The operator of a vacuum pump turns a cap to change a spring's preload on a bleed valve. This part carries the setting from the cap to the spring.

Datum: the valve's seat, distances outward.
- Valve body: a bridge from 12 to 19 mm, tapped M8.
- Cap: its M8 bush starts at 27 mm and takes 8 mm of thread, bonded.
- Disc: slides on this part by a 6 mm bore from −25 to −11 mm. Above that is a cup 11 mm across, open at the seat. It lifts 4.5 mm inward.
- Spring: pushes inward on a loose washer, 6.4 mm bore, between −48.5 and −50.1 mm.
- Travel from here: 8 mm in, 12 mm out. The outward end needs a positive stop against the bridge.
- Pull: up to 102 N.
- Room air, sometimes damp. 2,000 a year.

Everything here is round and on one axis, so I turn it from 303 stainless bar, which cuts freely and won't rust onto the sliding disc.

The inner half is a 5.94 mm stem, 0.06 mm under the disc's bore. Near its end a groove, 5 mm across, takes a standard clip under the washer. At 102 N the groove's core carries only 102 / 19.6 = 5.2 MPa.

A 10 mm collar has its outer face level with the seat. After 12 mm of outward travel it meets the bridge, and that is the stop. It fits the disc's 11 mm cup, where it sinks by 8 mm at the other end of travel and still clears the bottom by 1 mm.

Beyond a 2 mm relief, M8 thread runs to 35 mm. It serves both bridge and bush, and at full outward travel 5 mm of it still engages the bridge.

CAD program (CadQuery, mm):

```python
"""Valve spindle. z runs outward, with the valve's seat at z = 28."""

import cadquery as cq

BUSH_IN = 8
BRIDGE = (40, 47)
EASE = 8
TIGHTEN = 12
STEM_D = 6
PLATE_Z = -22.1
BUSH_Z = BRIDGE[1] + EASE


def turned(*points):
    return cq.Workplane("XZ").polyline(points).close().revolve(360, (0, 0, 0), (0, 1, 0))


def spindle_profile():
    stem, collar, end = STEM_D / 2 - 0.03, BRIDGE[0] - TIGHTEN, BUSH_Z + BUSH_IN
    return [(stem - 0.5, PLATE_Z - 3.4), (stem, PLATE_Z - 2.9), (stem, PLATE_Z - 0.75), (2.5, PLATE_Z - 0.75), (2.5, PLATE_Z), (stem, PLATE_Z), (stem, collar - 2), (5, collar - 2),
            (5, collar), (3.1, collar), (3.1, collar + 2), (4, collar + 2), (4, end - 0.8), (3.2, end)]


outside = spindle_profile()

result = turned((0, outside[0][1]), *outside, (0, outside[-1][1]))
```
